In a small wheel drive, this compound gear takes the motor's speed down by 4:1 and passes it on, turning at about 1,200 rpm on a fixed 2.5 mm steel pin in a greased box 11.7 mm deep. Heights are from the box's floor: the motor's pinion (12 teeth, module 0.5, profile shift +0.35) is 15 mm away at 0.2 to 4.4 mm, and the driven wheel (48 teeth, module 0.6, shift -0.35) is 18 mm away at 7 to 11.3 mm, with a pinion 10.3 mm across below it. At stall the gear carries 82 mN m; 400,000 are needed a year.

The centre distances and mating gears call for 48 teeth of module 0.5 and 12 of module 0.6. Acetal runs well on a steel pin, and both sets of teeth come from one injection mould, so they cannot slip on each other.

The small teeth are shifted by +0.35, because 12 standard teeth would be undercut. At stall they carry 82 / 3.6 = 23 N over 4.3 mm, about 27 MPa, which acetal bears.

The large wheel is only 3.5 mm wide and ends below the driven wheel. Its 24.6 mm tip circle clears the neighbouring pinion by 0.5 mm. A ring-shaped recess 1.5 mm deep leaves a 2 mm web, a 1.6 mm rim and a 1.7 mm hub, so that the gear cools evenly and stays round. The bore has 0.12 mm of play on the pin.

CAD program (build123d, mm):

```python
"""First gear. z = 0 lies 2 mm below the box's floor, so the gear starts 0.4 mm above the floor."""

from math import acos, cos, degrees, pi, radians, sin, tan
from build123d import *

DRAFT = 0.6
PINION, SHIFT = 12, 0.35
STAGES = ((0.5, 48), (0.6, 48), (0.7, 44))  # module and wheel teeth, from the motor on: 58.7 to 1
LOW_GEAR = (2.4, 8.4)
HIGH_GEAR = (9, 13.3)
GEAR_PIN = 2.5


def polar(r, angle, at=(0, 0)):
    return at[0] + r * cos(radians(angle)), at[1] + r * sin(radians(angle))


def filled(wire):
    """The face within a closed line, looking up."""
    face = Face(wire)
    return face if face.normal_at().Z > 0 else -face


def outline(points, r=0):
    """A polygon; r, or a point's third figure, rounds its corners."""
    face = filled(Wire.make_polygon([p[:2] for p in points]))
    for p in points:
        if radius := p[2] if len(p) > 2 else r:
            face = face.fillet_2d(radius, [face.vertices().sort_by_distance((p[0], p[1], 0))[0]])
    return face


def disc(d, at=(0, 0)):
    return Face(Wire.make_circle(d / 2, Plane((at[0], at[1], 0))))


def teeth(module, count, shift=0.0):
    """Involute teeth of 20 degrees, thinned for 0.16 modules of backlash; the first points along x."""
    pitch = module * count / 2
    base, root, tip = pitch * cos(radians(20)), pitch - (1.25 - shift) * module, pitch + (1 + shift) * module
    involute = lambda r: tan(acos(base / r)) - acos(base / r)
    half = lambda r: degrees((pi / 2 - 0.08 + 2 * shift * tan(radians(20))) / count + involute(pitch) - involute(max(r, base)))
    radii, edges = (root, (root + tip) / 2, tip), []
    for a in (360 * k / count for k in range(count)):
        up, down = [polar(r, a - half(r)) for r in radii], [polar(r, a + half(r)) for r in radii]
        edges += [Edge.make_three_point_arc(*up), Edge.make_line(up[2], down[2]), Edge.make_three_point_arc(*down), Edge.make_line(down[0], polar(root, a + 360 / count - half(root)))]
    return filled(Wire(edges))


def prism(sketch, z0, z1, draft=DRAFT):
    """The sketch extruded from z0 to z1; it narrows on the way by the draft."""
    solid = Solid.extrude(sketch.face().moved(Pos(0, 0, z0)), (0, 0, z1 - z0))
    sides = [f for f in solid.faces() if abs(f.normal_at().Z) < 0.5]
    return solid.draft(sides, Plane((0, 0, z0), z_dir=(0, 0, z1 - z0)), draft) if draft else solid


def rod(d, z0, z1, at=(0, 0), draft=0):
    return prism(disc(d, at), z0, z1, draft)


def turned(profile, at=(0, 0), start=0, sweep=360):
    """The profile (radius, z) revolved about an upright axis."""
    return Pos(*at) * Rot(0, 0, start) * Solid.revolve(Plane.XZ * outline(profile), sweep, Axis.Z)


def cut(*features):
    add(features, mode=Mode.SUBTRACT)


with BuildPart() as part:
    add([prism(teeth(*STAGES[0], -SHIFT), LOW_GEAR[0], 5.9, 0), prism(teeth(STAGES[1][0], PINION, SHIFT), 5.9, HIGH_GEAR[1], 0)])
    cut(turned([(3, LOW_GEAR[0]), (9.6, LOW_GEAR[0]), (9.4, 3.9), (3.2, 3.9)]), rod(GEAR_PIN + 0.12, LOW_GEAR[0], HIGH_GEAR[1]))

result = part.part
```
